Two identical pins hold and limit the hook that locks a centrifuge's lid, which makes 6,000 pins a year. Each stands square on a 2 mm steel sheet, in a 6.1 mm hole. Measured from the sheet's front face, the middle of the 3 mm thick hook lies 16.8 mm out. On one pin the hook turns through 11° in an 8 mm hole; the other pin runs in an 8.3 mm wide slot in the hook and stops it at both ends. The hook has to stay in its plane and still come off for service. Behind the sheet a steel guard leaves 10 mm of room. A user who pulls at the locked lid loads the pivot with 107 N across its axis.

The load acts 16.8 mm out from the sheet, so the pin is a short cantilever and its root matters most. There the bending moment is 107 × 16.8 = 1,800 N mm. On the stud's plain 6 mm neck that gives 85 MPa. The M6 thread behind it is weaker: its core of 4.77 mm would see about 170 MPa without help from the clamped shoulder. Cold-drawn free-cutting steel yields at about 400 MPa, well above that.

I turn the pin from 12 mm hexagon bar and zinc plate it. The hexagon is left as a collar 15.2 mm long: it spaces the hook, bears broadly on the sheet, and takes a spanner while the nut is tightened. The stud's plain neck centres the pin in its hole. The stud ends 8 mm behind the sheet, 2 mm short of the guard.

The journal measures 7.94 mm, for a free fit in the 8 mm hole. A groove for a 6 mm retaining clip leaves the hook about 0.1 mm of play on each face, and the clip pulls off for service.

The part in OpenSCAD (millimetres):

```openscad
// Lock pin. From hexagon bar; the plain neck of its stud centres it in the bracket.

$fn = 96;

FAR = 400;  // beyond every piece
PLATE = 3;
CLIP_GROOVE = [6, 0.75];  // diameter, width
COIL_AXIS = 16.8;
LOCK_PIN_D = 8;
LOCK_COLLAR = [12, COIL_AXIS - PLATE / 2 - 0.1];  // the collar is a hexagon: across flats, length
LOCK_STUD = [6, 10];  // diameter, length
LOCK_CLIP = LOCK_COLLAR[1] + PLATE + 0.2;

module turned_lock_pin() {
    collar = LOCK_COLLAR[0];
    length = LOCK_COLLAR[1];
    stud = LOCK_STUD[0];
    reach = LOCK_STUD[1];
    r = LOCK_PIN_D / 2 - 0.03;
    groove = CLIP_GROOVE[0];
    wide = CLIP_GROOVE[1];

    rotate_extrude()
        polygon([
            [0, -reach],
            [stud / 2 - 0.7, -reach],
            [stud / 2, 0.7 - reach],
            [stud / 2, 0],
            [0.6 * collar, 0],
            [0.6 * collar, length],
            [r, length],
            [r, LOCK_CLIP],
            [groove / 2, LOCK_CLIP],
            [groove / 2, LOCK_CLIP + wide],
            [r, LOCK_CLIP + wide],
            [r, LOCK_CLIP + 2.5],
            [r - 0.5, LOCK_CLIP + 3],
            [0, LOCK_CLIP + 3]
        ]);
}

module pin() {
    intersection() {
        turned_lock_pin();
        linear_extrude(height = 2 * FAR, center = true)
            circle(r = LOCK_COLLAR[0] / 2 / cos(30), $fn = 6);
    }
}

pin();
```
